This is the bottom of a welded, oil-filled valve box on an underwater crawler, 40 a year.

The datum is the middle of the box's front edge, outside; distances run to the rear. The walls are 5 mm S355, 790 x 626 mm outside, with corners bevelled by 50. Three ribs will be welded across the floor at 133, 373 and 601 mm.

Through the floor pass:
- four M12 screws from the frame, at 94 and 574 mm, 130 to either side, into blind nuts 30 mm across that will be welded on inside;
- four M16 x 1.5 hose fittings at 693 mm, 105 and 150 to either side;
- one such fitting at 628 mm, in the middle;
- an M16 x 1.5 drain plug at 748 mm, in the middle.

Inside pressure is normally 0.2 bar above the water, and 0.6 if a pipe bursts. The box also carries a lifting head, which can pull it down with 7.8 kN, 737 mm ahead of the front edge. This load reaches the frame through the four screws.

Pressure and screw loads both act on a flat plate between ribs. For pressure I check the widest bay, which is 232 mm clear. At 0.6 bar a simply supported strip 6 mm thick sees 0.75 × 0.06 × 232² / 6² = 67 MPa. The head's pull acts 831 mm ahead of the front screws, and lifts each rear one with 7.8 × 831 / 480 / 2 = 6.8 kN. The rear screws stand 23 mm from the last rib's face, in a bay 220 mm clear, and bend the plate with 6.8 × 23 × 197 / 220 = 140 N m. Spread at 45 degrees from the 30 mm nut, this falls on a strip 30 + 2 × 23 = 76 mm wide, and gives 6 × 140,000 / (76 × 6²) = 307 MPa. At 0.6 bar the pressure adds 6 × 0.06 × 23 × 197 / 2 / 6² = 23 MPa there, which makes 330 MPa. S355 at 6 mm yields at 355 MPa, so it carries both, though the screws leave little to spare. It welds to walls of the same steel.

The plate is laser cut to 780 x 616 mm, with bevelled corners. It fits inside the walls, flush with their lower edge, so one seam round the outline seals it.

The screw holes are 13.5 mm, so the screws pass freely into the nuts, whose welds keep the oil in. The nuts are fixed to this plate, so a welded frame's errors are taken up by the frame's own 13.5 mm holes. The five fittings pass through 16.5 mm holes and seal on the flat plate. The drain plug has its thread in the plate itself, so no fitting stands up inside and holds oil back.

The model, in FreeCAD:

```python
"""Floor. The origin lies 218 behind the box's front edge, in the middle of its width, on the floor's underside; x runs to the rear, z up into the box."""

import math
import FreeCAD as App
import Part
from FreeCAD import Vector

SIDES = (-1, 1)
CLEAR = {4: 4.5, 5: 5.5, 6: 6.6, 8: 9, 10: 11, 12: 13.5, 16: 17.5}

BRAKE_Y = 57.5
BRAKE_PORT = 22.5
CROSS_XS = (-170, 310)
CROSS_BOLT = (46, 130)
BOX_FRONT = -218
BOX_REAR = 572
BOX_Y = 313
BEVEL = 50
BOX_R = 20
WALL_T = 5
FLOOR_T = 6
BOX_BOLTS = [(x + CROSS_BOLT[0], s * CROSS_BOLT[1]) for x in CROSS_XS for s in SIDES]
HOSE_SPLAY = 70
TRAVEL_PORTS = [(475, s * (BRAKE_Y + HOSE_SPLAY) + k * BRAKE_PORT) for s in SIDES for k in SIDES]
COMPENSATOR_PORT, FLOOR_DRAIN = (410, 0), (530, 0)


def hole(position, radius):
    return Part.makeCylinder(radius, FLOOR_T + 2, Vector(position[0], position[1], -1))


# The floor fills the box's plan inside the walls
front, rear, side = BOX_FRONT + WALL_T, BOX_REAR - WALL_T, BOX_Y - WALL_T
bevel = BEVEL - WALL_T * (2 - math.sqrt(2))
plan = [(front, bevel - side), (front + bevel, -side), (rear - bevel, -side), (rear, bevel - side),
        (rear, side - bevel), (rear - bevel, side), (front + bevel, side), (front, side - bevel)]

outline = Part.makePolygon([Vector(x, y, 0) for x, y in [*plan, plan[0]]])
piece = Part.Face(outline).extrude(Vector(0, 0, FLOOR_T))
corners = [e for e in piece.Edges if e.BoundBox.ZLength > FLOOR_T / 2]
piece = piece.makeFillet(BOX_R - WALL_T, corners)

holes = [hole(p, CLEAR[12] / 2) for p in BOX_BOLTS]
holes += [hole(p, 8.25) for p in [*TRAVEL_PORTS, COMPENSATOR_PORT]]
holes.append(hole(FLOOR_DRAIN, 8))

result = piece.cut(holes)
Part.show(result)
```
